- Stands at a front corner of a small robot, between base plate and controller board, and also holds the foot of the upright sensor plate. 24 a year.
- Datum: top of the base, on the post's axis.
- Base: 3.2 mm acrylic with a 3.4 mm hole, free from below for a nut 2.4 mm high.
- Board: 1.6 mm thick, its underside 27 mm up, level with stock M3 standoffs at the rear corners. From above comes an M3 thread that reaches up to 6.4 mm below the board.
- Sensor plate: 4 mm thick, its back 3.175 mm ahead of the axis, with a 2.4 mm hole 7 mm up for an M2 x 10 screw.
- Worst load: someone pulls the plate forward with 5 N, 44 mm up.

A stock standoff would do but for the sensor plate, and none is sold with a cross hole. So I make the same shape: 6.35 mm hexagon bar in 6061-T6 aluminium, sawn, turned and drilled.

The hexagon's half width is the 3.175 mm that the plate needs, so a flat lies against its back. An M2 thread goes right through between two flats, 7 mm up, and takes the 6 mm of screw that pass the plate. A 5 N pull at 44 mm loads the two posts' screws with 5 × 44 / 7 = 31 N together, which is little for M2.

The lower end is an M3 stud 6.35 mm long. It passes the base and fills the nut, and the post can be turned square to the plate before the nut is tightened. The M3 thread on top is 8 mm deep in a 10 mm hole, which ends 8 mm above the cross hole.

The model, in build123d:

```python
"""Front post. The other posts are bought; none is sold with a cross hole."""

import math
from build123d import *

PITCH = {2: 0.4, 2.5: 0.45, 3: 0.5, 4: 0.7}
LEAD_IN = 0.3
POST_AF, POST_CORNER_D, POST_L, POST_STUD, POST_BREAK = 6.35, 7.4, 27, 6.35, 0.5  # stock standoffs of 1/4 inch hexagon
POST_THREAD = 8
POST_DRILL = 10
STUD_BREAK = 0.4
PLATE_SCREW_Z = 7
UP = (Align.CENTER, Align.CENTER, Align.MIN)
DOWN = (Align.CENTER, Align.CENTER, Align.MAX)


def tapped(top, size, thread, drilled):
    """A tapped hole, down from the place top, with the drill's cone."""
    core = (size - PITCH[size]) / 2
    with Locations(top):
        Cylinder(size / 2, thread, align=DOWN, mode=Mode.SUBTRACT)
        Cylinder(core, drilled, align=DOWN, mode=Mode.SUBTRACT)
        Cone(size / 2, size / 2 + LEAD_IN, LEAD_IN, align=DOWN, mode=Mode.SUBTRACT)
        with Locations((0, 0, -drilled)):
            Cone(0, core, core / math.tan(math.radians(59)), align=DOWN, mode=Mode.SUBTRACT)


cross_hole = True

with BuildPart() as post:
    Cylinder(POST_CORNER_D / 2, POST_L, align=UP)
    chamfer(post.edges().filter_by(GeomType.CIRCLE), POST_BREAK)
    with BuildSketch():
        RegularPolygon(POST_AF / 2, 6, major_radius=False)
    extrude(amount=POST_L, mode=Mode.INTERSECT)
    Cylinder(1.5, POST_STUD, align=DOWN)
    chamfer(post.edges().group_by(Axis.Z)[0], STUD_BREAK)
    tapped((0, 0, POST_L), 3, POST_THREAD, POST_DRILL)
    if cross_hole:
        with Locations(Location((0, 0, PLATE_SCREW_Z), (90, 0, 0))):
            Cylinder(1, POST_AF, mode=Mode.SUBTRACT)  # M2, for the front plate

result = post.part
```
